Right half of a toy puppy's head. It holds the electronics and closes against a left half. 100,000 a year; it gets dropped.

Datum, mm: x rearward, y right from the seam, z up.
- Gear case neck: face y 19, screws at x/z 19/41 and 26.5/46.5.
- Circuit board: outer face y 34, screws at −10.5/71.5 and 22.5/92.5.
- Eye disc: 32 across, flange 35, at −29.7/34.2/95.6, facing 38° ahead of sideways, 13° up. Lamp: 5 across, at x/z −22.5/93.
- Goggle mask: three 2.9 studs round the eye.
- Ear plug: 17 across with a flat, at 15.5/33.3/114.
- Across the seam: speaker 27, its rim 4.7 under the skin at 35/0/107; microphone boot 8 square, 2.3 under the skin at −24/0/42.
- Muzzle hooks, 6 wide, from ahead at y/z 18/72 and 18/79.5. Crown hooks, 4.5 wide, from above at x/y −14/12, 2/14 and 16/14. Each piece adds one 2.9 mm guide peg here.
- Touch plate: underside z 133.6.
- Left half: lip 1.2 high; top screw at −4/−3/131.
- All screws: thread-forming, 2.2 × 6.5.

Nearly everything in the head hangs on this shell, so I mould the seats into it and leave few loose brackets. ABS with a 2 mm wall takes the screws and snaps. Falls are to be tested.

Behind the eye the wall becomes a dish 12 mm deep. It seats the disc's flange and narrows toward the lamp, which sits in a 5.1 mm bore. Two posts carry the board at y 34. Speaker and microphone lie across the seam, so ribs with notches hold their right halves and the other shell closes over the rest. Two more ribs lift the touch plate to its height under the crown.

The hooks of muzzle and crown pass through slots and catch under pairs of ribs inside. At the top a tongue reaches 5.4 mm past the seam and takes the left half's screw, which ties the halves where the neck screws are farthest away. A rebate along the seam receives the lip.

The holes in front and on top don't lie along the mould's draw, so slides form them. The ear's hole and the mask's three stand about 40° or more off the draw, so they need slides along their own axes too.

The part in CadQuery (millimetres):

```python
"""Right head shell, drawn on the dog's left (y negative) and mirrored to the right at the end."""

import math
import cadquery as cq

SIDE = cq.Plane.named("XZ")                         # sketches in (x, z); heights run to the dog's left
FACE = cq.Plane((0, 0, 0), (0, -1, 0), (-1, 0, 0))  # sketches in (left, z); heights run toward the nose
DRAFT, RIB_DRAFT, SHUT_DRAFT = 1.0, 0.6, 3.0
WALL, THIN, RIB = 2.0, 1.6, 1.2                  # large shells, small shells, ribs
PLAY = 0.1
CROWN_HOOK, MUZZLE_HOOK = (4.5, 1.5, 0.7, 5), (6, 1.6, 0.7, 7)   # snap hooks: width, thickness, barb, depth of the catch in the head; they strain 2.5% and 1.6% going in
LIP_FROM = 1.0
LIP_HIGH = 1.2
SHORT_SCREW = 6.5
PILOT_D = 1.7
CLEAR_D = 2.5
BOSS_D = 4.8
HEAD_OUTLINE = ((43, 93), (30, 121), (2, 136), (-27, 133), (-45, 111), (-52, 78), (-44, 50), (-20, 38), (12, 41), (36, 63))
TUFTS = ((11, 68, 5, 5, 2.2), (4, 68, 8, 5.5, 1), (-1, 55, 4.5, 4, 3), (-8, 56, 8, 4.5, 1.4))
HEAD = (HEAD_OUTLINE, (10, 72, 50), 2.07, ())
TUFTED_HEAD = (*HEAD[:3], TUFTS)
EMBLEM = ((-2, 9), (-5, 5), (-10, 1), (-2.5, 0.5), (-2.5, -8), (2, -8), (6, -4), (7.5, 1), (6.5, 6), (1.5, 2.5), (1, 5.5), (-2, 5))
EMBLEM_AT, EMBLEM_HIGH = (-33, 0, 122), 0.5
GRILLE_AT, GRILLE_PITCH, GRILLE_WIDE, GRILLE_SLOTS = (35, 0, 107), 4.4, 1.8, (6, 13, 16, 13, 6)
LAP_SCREW = (-4, -3)
LAP_Z = 131
NECK_SCREWS = ((19, 41), (26.5, 46.5))
NECK_CHEEK = ((10, 52), (16, 35), (32, 46), (27, 62))
EYE_AT, EYE_YAW, EYE_RISE, EYE_D = (-29.7, -34.2, 95.6), 38, 13, 32
EYE_SEAT = 3.6
EYE_FLANGE = 1.5
REFLECTOR_DEEP = 12
LED_AT, LED_SEAT, LED_D = (-22.5, 93), 21, 5     # T-1 3/4 lamp
PEG_D = 3.0
MASK_PEGS = ((18, -43, 104), (39, -30, 72.5), (47.5, -8, 96))
MUZZLE_PEGS, MUZZLE_HOOKS = ((9.5, 80, 49),), ((-45.6, -17.9, 72), (-46.2, -17.8, 79.5))   # pegs: (left, z, mouth of the hole); hooks: (x, y, z)
BAND_HOOKS, PAD_HOOKS = ((2, -13.7, 131), (16, -13.7, 125.8)), ((-14, -12.1, 131.9),)
BAND_PEGS, PAD_PEGS = ((15, 6, 127.5),), ((-14, 5, 133.5),)   # (x, left, mouth of the hole)
ELECTRODE = (1.5, 10, 15)
ELECTRODE_Z = 133.6
ELECTRODE_WIRE = 6
EAR_YAW, EAR_LEAN = 32, 15
ROOT_AT = (15.5, -33.3, 114)
ROOT_D = 17
ROOT_SEAT = 3.9
ROOT_FLANGE = 1.7
KEY_FLAT = 0.7
SPEAKER_D, SPEAKER_RIM, SPEAKER_DEEP, SPEAKER_RIBS = 27, 2, 4.7, ((-9, 8), (0, 11.5), (9, 8))
MIC_AT, MIC_D, MIC_HIGH, BOOT_WALL, MIC_DEEP, MIC_PORT = (-24, 0, 42), 6, 2.7, 1.0, 2.3, 2
MIC_RIBS = ((-4.6, 1.6), (0, 2.2), (4.6, 1.6))
BOARD_AT = (6, 34, 82)
BOARD_HOLES = ((-16.5, -10.5), (16.5, 10.5))
CASE_HALF = 19
XY = cq.Plane.named("XY")


def cache(function):
    """The function, with its results kept for further calls."""
    kept = {}

    def recall(*key):
        if key not in kept:
            kept[key] = function(*key)
        return kept[key]
    return recall


def bisect(row, value):
    """How many entries of a sorted row are not above a value."""
    low, high = 0, len(row)
    while low < high:
        middle = (low + high) // 2
        if value < row[middle]:
            high = middle
        else:
            low = middle + 1
    return low


def tan(degrees):
    return math.tan(math.radians(degrees))


def polar(centre, radius, degrees):
    return centre[0] + radius * math.cos(math.radians(degrees)), centre[1] + radius * math.sin(math.radians(degrees))


def heading(turn, rise):
    """The unit vector that is turned that far from +x and rises that far above level."""
    x, y = polar((0, 0), math.cos(math.radians(rise)), turn)
    return cq.Vector(x, y, math.sin(math.radians(rise)))


def spline_points(poles, steps=6):
    """Points along the closed cubic spline with these poles."""
    points = []
    for i in range(len(poles)):
        near = [cq.Vector(*poles[(i + j - 1) % len(poles)], 0) for j in range(4)]
        for t in (k / steps for k in range(steps)):
            shares = ((1 - t) ** 3, 3 * t ** 3 - 6 * t * t + 4, 3 * (t + t * t - t ** 3) + 1, t ** 3)
            points.append(sum((p * (s / 6) for p, s in zip(near, shares)), cq.Vector(0, 0, 0)))
    return points


def outline(poles, out=0.0):
    """That spline as a wire (poles anticlockwise), grown by out."""
    p = spline_points(poles)
    grown = [p[i] + (p[(i + 1) % len(p)] - p[i - 1]).cross(cq.Vector(0, 0, 1)).normalized() * out for i in range(len(p))]
    return cq.Wire.assembleEdges([cq.Edge.makeSpline(grown, periodic=True)])


@cache
def surface(form, lean):
    """A function that gives the form's point in a direction from the foot of its crown."""
    poles, (cx, cy, height), full, lumps = form
    rim = sorted((math.atan2(p.y - cy, p.x - cx), math.hypot(p.x - cx, p.y - cy)) for p in spline_points(poles, 60))
    angles, radii = zip((rim[-1][0] - math.tau, rim[-1][1]), *rim, (rim[0][0] + math.tau, rim[0][1]))

    def point(dx, dy, dz):
        angle = math.atan2(dy, dx)
        i = min(bisect(angles, angle), len(angles) - 1)
        across = math.hypot(dx, dy) / (radii[i - 1] + (radii[i] - radii[i - 1]) * (angle - angles[i - 1]) / (angles[i] - angles[i - 1]))
        up = dz / height
        draft = full * lean * height / (sum(radii) / len(radii)) * up / math.hypot(across, up)
        reach = (across ** full * (1 + draft) + abs(up) ** full) ** (-1 / full)
        x, y, z = cx + dx * reach, cy + dy * reach, dz * reach
        rise = sum(h * math.exp(-((x - lx) / a) ** 2 - ((y - ly) / b) ** 2) for lx, ly, a, b, h in lumps)
        return cq.Vector(x, y, z + rise * math.tanh(z / 10))
    return point


def skin_point(form, way, out=0.0, lean=0.0):
    """The point that lies out above the form in that direction, and the normal there."""
    point, way = surface(form, lean), way.normalized()
    u = way.cross(cq.Vector(0.3, 0.5, 0.81) if abs(way.z) < 0.5 else cq.Vector(1, 0, 0)).normalized() * 0.01
    v = way.cross(u)
    along_u = point(*(way + u).toTuple()) - point(*(way - u).toTuple())
    along_v = point(*(way + v).toTuple()) - point(*(way - v).toTuple())
    normal = along_u.cross(along_v).normalized()
    return point(*way.toTuple()) + normal * out, normal


@cache
def dome(form, out=0.0, past=0.0, lean=tan(DRAFT)):
    """The solid under a side form, grown by out and continued by past below its base."""
    poles, (cx, cy, height), _, lumps = form
    size = [(max(p[i] for p in poles) - min(p[i] for p in poles)) / 2.2 for i in (0, 1)] + [height]
    cells = 72 if lumps else 36
    grid = []
    for u in (1.22 * (2 * i / cells - 1) for i in range(cells + 1)):
        grid.append([])
        for v in (1.22 * (2 * j / cells - 1) for j in range(cells + 1)):
            tilt, turn = math.hypot(u * math.sqrt(1 - 0.14 * v * v), v * math.sqrt(1 - 0.14 * u * u)) * math.pi / 2, math.atan2(v, u)
            way = (math.cos(turn) * math.sin(tilt), math.sin(turn) * math.sin(tilt), math.cos(tilt))
            grid[-1].append(skin_point(form, cq.Vector(*(w * s for w, s in zip(way, size))), out, lean)[0])
    sheet = cq.Face.makeSplineApprox(grid, tol=0.04 if lumps else 0.02, minDeg=3)
    return smaller(block((cx - 150, cx + 150), (cy - 150, cy + 150), (-past, 150)), sheet).moved(cq.Location(SIDE))


def smaller(solid, sheet):
    """The smaller of the two solids into which a sheet cuts a solid."""
    return min(solid.split(sheet).Solids(), key=lambda s: s.Volume())


def prism(wire, start, end, at=XY):
    """The inside of a wire of the XY plane, drawn straight from height start to end."""
    face = cq.Face.makeFromWires(wire.moved(cq.Location((0, 0, start))))
    return cq.Solid.extrudeLinear(face, cq.Vector(0, 0, end - start)).moved(cq.Location(at))


def polygon(points, radius=0.0, out=0.0):
    """A wire with these corners, rounded, and grown by out."""
    wire = cq.Wire.makePolygon([cq.Vector(x, y, 0) for x, y in points], close=True)
    if out:
        wire = wire.offset2D(out, "intersection")[0]
    return wire.fillet2D(radius + out, wire.Vertices()) if radius else wire


def tapered(near, start, end, angle=DRAFT, at=XY):
    """A wire drawn from height start, where it has its size, to end; it grows on the way by the draft angle."""
    far = near.offset2D(abs(end - start) * tan(angle), "intersection")[0]
    sections = [near.moved(cq.Location((0, 0, start))), far.moved(cq.Location((0, 0, end)))]
    return cq.Solid.makeLoft(sections, True).moved(cq.Location(at))


def slot(centre, way, long, wide):
    """A wire with round ends that reaches from centre that far along a way."""
    return polygon([polar(polar(centre, u, way), v, way + 90) for u, v in ((-wide / 2, -wide / 2), (long, -wide / 2), (long, wide / 2), (-wide / 2, wide / 2))], wide / 2 - 0.2)


def pin(centre, d, start, end, angle=0.0, at=XY):
    """A round pin, boss or hole of diameter d at height start; it grows toward end by the draft angle."""
    foot, up, long = cq.Vector(centre[0], centre[1], start), cq.Vector(0, 0, 1), end - start
    if angle:
        solid = cq.Solid.makeCone(d / 2, d / 2 + long * tan(angle), long, foot, up)
    else:
        solid = cq.Solid.makeCylinder(d / 2, long, foot, up)
    return solid.moved(cq.Location(at))


def turned(points, at=XY):
    """The solid of revolution with this (radius, height) section."""
    return cq.Workplane("XZ").polyline(points).close().revolve(360, (0, 0, 0), (0, 1, 0)).val().moved(cq.Location(at))


def block(xs, ys, zs, at=XY):
    return cq.Solid.makeBox(xs[1] - xs[0], ys[1] - ys[0], zs[1] - zs[0], cq.Vector(xs[0], ys[0], zs[0])).moved(cq.Location(at))


def rectangle(xs, ys):
    return polygon(((xs[0], ys[0]), (xs[1], ys[0]), (xs[1], ys[1]), (xs[0], ys[1])))


def group(solids):
    """Several solids on one stack."""
    return cq.Workplane("XY").newObject(solids)


def tangent_plane(form, near, x_dir=None, lean=0.0):
    """The plane that touches a side form near that point; on the seam its x runs to the dog's right."""
    point, normal = skin_point(form, SIDE.toLocalCoords(cq.Vector(near)) - cq.Vector(*form[1][:2], 0), 0, lean)
    origin, normal = SIDE.toWorldCoords(point), SIDE.toWorldCoords(normal)
    x_dir = cq.Vector(0, 1, 0) if x_dir is None else cq.Vector(x_dir) - normal * normal.dot(cq.Vector(x_dir))
    return cq.Plane(origin, x_dir, normal)


def across(frame):
    """For a frame that stands on the seam: the side plane through its origin, with y along the frame's normal."""
    return cq.Plane(frame.origin, frame.zDir.cross(SIDE.zDir), SIDE.zDir)


def seam_rebate(form):
    outer, inner = outline(form[0], PLAY - LIP_FROM), outline(form[0], -WALL - 0.6)
    return prism(outer, -1, LIP_HIGH + 0.2, SIDE).cut(prism(inner, -1, LIP_HIGH + 0.2, SIDE))


EYE_WAY = heading(-90 - EYE_YAW, EYE_RISE)
EYE = cq.Plane(EYE_AT, cq.Vector(1, 0, 0) - EYE_WAY * EYE_WAY.x, EYE_WAY)
ROOT = tangent_plane(HEAD, ROOT_AT, heading(180 + EAR_YAW, EAR_LEAN))
ROOT = cq.Plane(ROOT.origin, ROOT.yDir * -1, ROOT.zDir)   # x runs along the ear's foot, y ahead
GRILLE, MIC, BROW = (tangent_plane(HEAD, at) for at in (GRILLE_AT, MIC_AT, EMBLEM_AT))
CHEEK_FROM = CASE_HALF + PLAY


def inner_face(near):
    """The plane of the left head shell's inner face near a point."""
    skin = tangent_plane(HEAD, near, (0, 1, 0), tan(DRAFT))
    return cq.Plane(skin.origin - skin.zDir * WALL, skin.xDir, skin.zDir)


def hook_frame(at, draw):
    """For a hook at this point of a rim on the left: x points outward, z along the draw, and the origin lies on the shell's inner face."""
    at, draw = cq.Vector(at), cq.Vector(draw)
    wall = inner_face(at - draw * WALL)
    way = (wall.origin - at).dot(wall.zDir) / draw.dot(wall.zDir)
    return cq.Plane(at + draw * way, (0, -1, 0), draw)


def hook_slots(places, draw, size, top=5):
    wide, thick, barb, _ = size
    return [block((-thick - barb - 2 * PLAY, PLAY / 2), (-wide / 2 - PLAY, wide / 2 + PLAY), (-2.6, top), hook_frame(at, draw)) for at in places]


def hook_catches(places, draw, size):
    """Two ribs inside the head for each barb to catch under."""
    wide, deep = size[0], size[3]
    frames = [hook_frame(at, draw) for at in places]
    return [tapered(rectangle((v - RIB / 2, v + RIB / 2), (-deep, 3)), PLAY, 14, RIB_DRAFT, cq.Plane(frame.origin, frame.yDir, frame.xDir))
            for frame in frames for v in (0.9 - wide / 2, wide / 2 - 0.9)]


def keyed_round(d, start, end, at):
    """A round plug with one flat."""
    return pin((0, 0), d, start, end, 0, at).cut(block((d / 2 - KEY_FLAT, 30), (-20, 20), (-30, 30), at))


def eye_reflector(under=0.0):
    """The dish behind an eye disc, with the disc's seat; under gives the inside of its wall."""
    r = EYE_D / 2
    return turned(((0, -REFLECTOR_DEEP - 1.15 * under), (0.5, -REFLECTOR_DEEP - 1.15 * under), (r - 0.5 + under / 4, -EYE_SEAT - under), (r + EYE_FLANGE + 0.2 + under / 2, -EYE_SEAT - under),
                   (r + 12 + under, 6 - EYE_SEAT - under), (0, 6)), EYE)


def seam_ribs(at, places, deep, held):
    """Ribs (place, tip) from the side wall, with notches that take the rim of a part lying across the seam."""
    return [tapered(rectangle((t - RIB / 2, t + RIB / 2), (-deep - THIN, 0)), tip, 30, RIB_DRAFT, across(at)).cut(held.moved(cq.Location(at))) for t, tip in places]


def boot_outside():
    half = MIC_D / 2 + BOOT_WALL
    return block((-half, half), (-half, half), (-MIC_HIGH - BOOT_WALL, 0))


def head_half():
    """What the two head shells share, on the left."""
    seat = ROOT_D / 2 + ROOT_FLANGE + 0.3
    speaker = pin((0, 0), SPEAKER_D + PLAY, -SPEAKER_DEEP - SPEAKER_RIM, -SPEAKER_DEEP)
    boot = boot_outside().moved(cq.Location((0, 0, -MIC_DEEP)))
    room = (   # the room inside
        cq.Workplane(obj=dome(TUFTED_HEAD, -WALL, 1))
        .cut(eye_reflector(WALL))
        .cut(turned(((0, -ROOT_SEAT), (seat, -ROOT_SEAT), (seat + 5, -1), (0, 2)), ROOT))
        .cut(pin(LED_AT, LED_D + 3, LED_SEAT, 34, DRAFT, SIDE))
        .cut(group(seam_ribs(GRILLE, SPEAKER_RIBS, SPEAKER_DEEP + SPEAKER_RIM, speaker)))
        .cut(group(seam_ribs(MIC, MIC_RIBS, MIC_DEEP + MIC_HIGH + BOOT_WALL, boot)))
        .cut(group(hook_catches(MUZZLE_HOOKS, (-1, 0, 0), MUZZLE_HOOK) + hook_catches(BAND_HOOKS + PAD_HOOKS, (0, 0, 1), CROWN_HOOK)))
    )
    return (
        cq.Workplane(obj=dome(TUFTED_HEAD))
        .union(tapered(polygon(NECK_CHEEK, 3.5), CHEEK_FROM, CHEEK_FROM + WALL, -DRAFT, SIDE))
        .cut(room)
        .cut(eye_reflector())
        .cut(pin(LED_AT, LED_D + PLAY, LED_SEAT - 1, 36, 0, SIDE))
        .cut(keyed_round(ROOT_D + 2 * PLAY, -6, 4, ROOT))
        .cut(group([pin(at, CLEAR_D, CASE_HALF - 1, CASE_HALF + 4, 0, SIDE) for at in NECK_SCREWS]))
        .cut(group([pin((at.x, at.y), PEG_D, at.z - 4.6, 8, 0, EYE) for at in mask_pegs()]))
        .cut(group([pin(at, PEG_D, at[2] - 5, 55, 0, FACE) for at in MUZZLE_PEGS]))
        .cut(group(hook_slots(MUZZLE_HOOKS, (-1, 0, 0), MUZZLE_HOOK) + hook_slots(BAND_HOOKS + PAD_HOOKS, (0, 0, 1), CROWN_HOOK)))
        .cut(group([pin((x, -y), PEG_D, mouth - 5, 140) for x, y, mouth in BAND_PEGS + PAD_PEGS]))
    )


def head_openings():
    """Speaker slots, microphone port, electrode wire hole and neck, all across the seam."""
    slots = [cq.Workplane(GRILLE).workplane(offset=-3.6).center(0, (k - 2) * GRILLE_PITCH).slot2D(long, GRILLE_WIDE).extrude(4.6).val()
             for k, long in enumerate(GRILLE_SLOTS)]
    return [*slots, prism(slot((0, 0), 0, 4, MIC_PORT), -3, 1, MIC), prism(slot((ELECTRODE_WIRE, 0), 90, 4, 3), 127, 135),
            tapered(polygon(NECK_CHEEK, 3.5, 0.4), CHEEK_FROM, -3, SHUT_DRAFT, SIDE)]


def emblem():
    """The part of the flame on the forehead that lies on the right shell, drawn on the left."""
    flame = polygon([(BROW.origin.x + v * BROW.zDir.z, u) for u, v in EMBLEM])
    return prism(flame, 105, 135).intersect(dome(HEAD, EMBLEM_HIGH)).cut(dome(HEAD, -0.6, 1))


def lap_block(zs, start, end, under=0.0):
    """A bar under the top of the head that runs from the seam into the wall."""
    bar = tapered(rectangle((LAP_SCREW[0] - BOSS_D / 2, LAP_SCREW[0] + BOSS_D / 2), (zs[0], zs[1] - under)), start, end, RIB_DRAFT, SIDE)
    return bar.intersect(dome(HEAD, -WALL / 2, -start))


def on_face(place, out=1.0):
    """The point of the head's skin, and its normal, toward a place given as (left, x, z)."""
    return skin_point(HEAD, cq.Vector(place[1], place[2], place[0]) - cq.Vector(*HEAD[1][:2], 0), out)


def mask_pegs():
    """Where each peg of the mask meets the skin, in the eye's plane."""
    return [EYE.toLocalCoords(SIDE.toWorldCoords(on_face(place, 0)[0])) for place in MASK_PEGS]


posts = [(BOARD_AT[0] + u, BOARD_AT[2] + v) for u, v in BOARD_HOLES]
shell = (
    head_half()
    .union(emblem())
    .cut(seam_rebate(HEAD))
    .cut(group(head_openings()))
    .union(lap_block((LAP_Z - BOSS_D, LAP_Z), LAP_SCREW[1] - BOSS_D / 2, 26, 0.06))
    .cut(pin((LAP_SCREW[0], -LAP_SCREW[1]), PILOT_D, LAP_Z - BOSS_D - 1, LAP_Z + 1))
)
for x in (ELECTRODE[0] + RIB, ELECTRODE[1] - RIB):   # ribs that carry the electrode up under the crown
    rib = tapered(rectangle((x - RIB / 2, x + RIB / 2), (128, ELECTRODE_Z)), 0, ELECTRODE[2] / 2, -RIB_DRAFT, SIDE)
    shell = shell.union(rib.cut(dome(HEAD, -WALL / 4, 1)))
shell = (
    shell
    .union(group([pin(at, BOSS_D - 0.4, BOARD_AT[1], 52, RIB_DRAFT, SIDE).intersect(dome(HEAD, -1)) for at in posts]))
    .cut(group([pin(at, PILOT_D, BOARD_AT[1] - 1, BOARD_AT[1] + SHORT_SCREW, 0, SIDE) for at in posts]))
)

result = shell.mirror("XZ")
```
